A robot's turning base is stopped by a sliding block in a pocket of its iron foot. We need the rail that the block slides on.

Measure from the pocket's middle, along the slide.
- The pocket's end walls begin at ±83 mm and end at ±98 mm. Both have a 25 mm bore on one axis, open to the outside.
- An M6 set screw comes down on the rail in each wall, at ±90 mm.
- The block has a 25 mm bore, is 32 mm long and slides ±21 mm, and up to 30 mm further in an overrun. Buffer rings with 24.6 mm bores grip the rail at both ends. Behind each ring, from ±43 to ±83 mm, a crush cup stands round the rail against the end wall. Its 3 mm floor, next to the ring, has a 25 mm bore, and the rest a 27 mm bore; it holds the block back, and folds in an overrun.
- In an overrun the block is struck along the slide, 32 mm above the axis, with 33 kN. The rail must not stay bent.
- Nothing may project from the walls. Damp, dusty air.
- Quantity: 200 a year.

The blow runs along the rail but 32 mm above it, so it tips the block with 33 kN × 32 mm = 1.06 kN m. At the end of an overrun the block is 51 mm off the middle, so 134 of the 166 mm span lie on one side, and the rail bends by 0.85 kN m. At 24.94 mm diameter that is about 560 MPa. Mild steel would stay bent. Tempered 42CrMo4 yields at about 750 MPa.

The rail is a plain round bar, ground to slide with 0.06 mm of play in the 25 mm bores. It is 194 mm long and ends 1 mm inside each outer face. Chamfers of 1 mm lead it through the walls, the block and the tight buffer rings. It has no grooves or flats, which would weaken it where it bends; the set screws bear on the round. Zinc plating keeps rust from seizing the block.

The part in FreeCAD (millimetres):

```python
"""Dog guide."""

import FreeCAD as App
import Part
from FreeCAD import Vector

DOG_ROD = 25
DOG_TRAVEL = 21
DOG_HUB = (16, 20)
DOG_BUFFER = (DOG_ROD - 0.4, 38, 6)
CUP_LONG = 40
CUP_AT = DOG_HUB[0] + DOG_TRAVEL + DOG_BUFFER[2]
POCKET_END = CUP_AT + CUP_LONG
NECK_HALF = POCKET_END + 15
ROD_R, ROD_HALF = DOG_ROD / 2 - 0.03, NECK_HALF - 1

rod = Part.makeCylinder(ROD_R, 2 * ROD_HALF, Vector(0, 0, -ROD_HALF))
rod = rod.makeChamfer(1, [e for e in rod.Edges if isinstance(e.Curve, Part.Circle)])

result = rod
Part.show(result)
```
